- Closes the inboard end of the case that holds a drone's leg-raising linkage, against grit and fingers.
- Datum: the case's middle plane, and heights from the aircraft's mid-plane.
- It lies on the end faces of two side walls, each from 39 to 45 off the middle. They reach from height −29 down to −94. Each has M3 threads 42 off the middle, at heights −44 and −78.
- Behind it a crank, 24 wide, turns about a level axis at height −60, 23 from the end faces. Its tip sweeps a radius of 22.5.
- No load but handling and downwash.
- 60 a year.

Nothing but handling loads this cover, so it is 2 mm sheet: 7075-T6, cut by laser and left flat, with one pocket milled into its inner face. It spans both walls, 90 mm, and is 63 mm high. It ends 2 mm above the walls' lower edge. Four 3.2 mm holes match the threads in the walls, and M3 × 6 screws reach 4 mm into them.

The crank decides the rest. Its tip passes only 0.5 mm from the end faces. A push of 50 N would bend a plain 1 mm sheet about 1.3 mm, into the crank. A 2 mm sheet bends only about 0.2 mm, but play in the case's screws can use up the other 0.3 mm. So a pocket of 30 × 14 mm, 1 mm deep, gives the tip free way at the crank's height. The tip passes 1.5 mm from the pocket's floor, and 1.3 mm remains under that push. At the pocket's upper and lower edges the crank has already drawn back, and 1.6 mm remains. The pocket is 3 mm wider than the crank on each side. It keeps the part flat, without a bulge.

A window of that size, cut right through a 1 mm sheet, would also clear the tip, but it would let grit in. Nor would it keep fingers out, which is worse. A fingertip about 12 mm thick goes through a 14 mm window, and the crank can crush it against the edge. The pocket's floor, 1 mm thick, keeps out both.

The part in CadQuery (millimetres):

```python
"""Inner guard. Drawn flat: x counts from the case's middle plane, y is the height, and z = 0 lies on the walls' end faces."""

import cadquery as cq

HALF_GAP = 29
CHEEK_Y = 39
CHEEK_T = 6
BOX_LOW = (-94, -76)
GUARD_T = 2
GUARD_SCREWS = (-44, -78)
GUARD_POCKET = (30, 14)
POCKET_DEPTH = 1  # leaves a floor that keeps fingers and grit out
CRANK_AT = (324, -60)

low = BOX_LOW[0] + 2

face = CHEEK_Y + CHEEK_T
plate = (
    cq.Workplane("XY")
    .center(0, (low - HALF_GAP) / 2)
    .rect(2 * face, -HALF_GAP - low)
    .extrude(GUARD_T)
    .edges("|Z")
    .fillet(1.5)
)
screws = (
    cq.Workplane("XY")
    .pushPoints([(side * (CHEEK_Y + CHEEK_T / 2), z) for side in (-1, 1) for z in GUARD_SCREWS])
    .circle(3.2 / 2)
    .extrude(GUARD_T)
)
# room for the crank's tip
pocket = (
    cq.Workplane("XY")
    .center(0, CRANK_AT[1])
    .rect(*GUARD_POCKET)
    .extrude(POCKET_DEPTH)
    .edges("|Z")
    .fillet(3)
)

result = plate.cut(screws).cut(pocket)
```
